A saddle holds one end of a heavy roll on a transfer cart. It is a welded box: a base plate, a bent top strip, and an upright face plate on each side. Design the face plate, 160 a year.

Datum: the deck, at the saddle's middle. The base's top is at 15. The strip's underside runs level at 50 to 204 out, rises at 48 degrees to 305 at 434 out, and runs level to its end at 640. Its bends have radii of 22 at the lower corners and 12 at the upper ones, on that side. The strip overhangs the face by 8, which gives the weld its place.

A 1.0 m roll brings up to 144 kN to the saddle, so it pushes with 108 kN square to each slope. Two faces and two inner ribs, each 10 thick, share that. The box must be able to breathe, so that no damp is shut in. Hands steady the slings at its ends.

One plate across the whole saddle ties both horns together under the notch, where separate left and right plates would leave that to the strip and the base. It is 1,264 long, which ends 8 short of the strip, and stands from 15 to 305.

The upper edge follows the strip's underside, with the same radii of 22 and 12, so the weld has no gap to fill at the bends.

I use 12 mm S235. The roll touches each slope along a line, right over a vent slit, so there I count on the two ribs alone. The 10 mm strip spreads the line by 2.5 times its thickness to each side, to 50 mm: 108 kN on 1,000 mm² is 108 MPa. Mild steel yields at 235, so it is enough.

For air, two slits under each slope, 60 long and 5 deep, are cut into the edge where it meets the strip. They need no drilling and lie sheltered under the overhang.

The outline is laser cut. After welding, a hand can meet only the two upright ends, so only those are dressed, by 0.5.

The model, in build123d:

```python
"""Saddle face, drawn lying flat: x runs out from the saddle's middle, y up from the deck, and z through the plate."""

import math
from build123d import *

SADDLE_H = 315
SADDLE_HALF = 632
NOTCH_HALF, NOTCH_Z, SLOPE = 200, 60, 48
BASE_T = 15
CAP_T = 10
CAP_R = 12
FACE_T = 12
SLIT_L, SLIT_DEEP, SLIT_AT = 60, 5, (0.27, 0.73)  # vents under the slopes
HORN_X = NOTCH_HALF + (SADDLE_H - NOTCH_Z) / math.tan(math.radians(SLOPE))
EDGE_BREAK = 0.5  # cut edges that a hand meets are ground back at 45 degrees before painting
SIDES = (-1, 1)


def outline(points, plane=Plane.XY):
    """A closed outline; a third number rounds that corner."""
    with BuildSketch(plane, mode=Mode.PRIVATE) as sketch:
        Polygon(*[p[:2] for p in points], align=None)
        for x, y, r in (p for p in points if len(p) == 3):
            fillet(sketch.vertices().sort_by_distance((x, y))[0], r)
    return sketch.sketch


def saddle_line(depth, end):
    """The right half of the saddle's top, that far under its surface: floor corner, horn corner, end."""
    shift = depth * math.tan(math.radians(SLOPE / 2))
    return [(NOTCH_HALF + shift, NOTCH_Z - depth), (HORN_X + shift, SADDLE_H - depth), (end, SADDLE_H - depth)]


floor, horn, end = saddle_line(CAP_T, SADDLE_HALF)
half = [(*floor, CAP_R + CAP_T), (*horn, CAP_R), end, (SADDLE_HALF, BASE_T)]
with BuildPart() as part:
    with BuildSketch():
        add(outline([(-p[0], *p[1:]) for p in half] + half[::-1]))
        for s in SIDES:
            for f in SLIT_AT:
                with Locations(Location((s * (floor[0] + f * (horn[0] - floor[0])), floor[1] + f * (horn[1] - floor[1])), s * SLOPE)):
                    Rectangle(SLIT_L, 2 * SLIT_DEEP, mode=Mode.SUBTRACT)
    extrude(amount=FACE_T)
    chamfer(part.edges().filter_by(Axis.Y), EDGE_BREAK)  # the upright ends; the other edges are welded

result = part.part
```
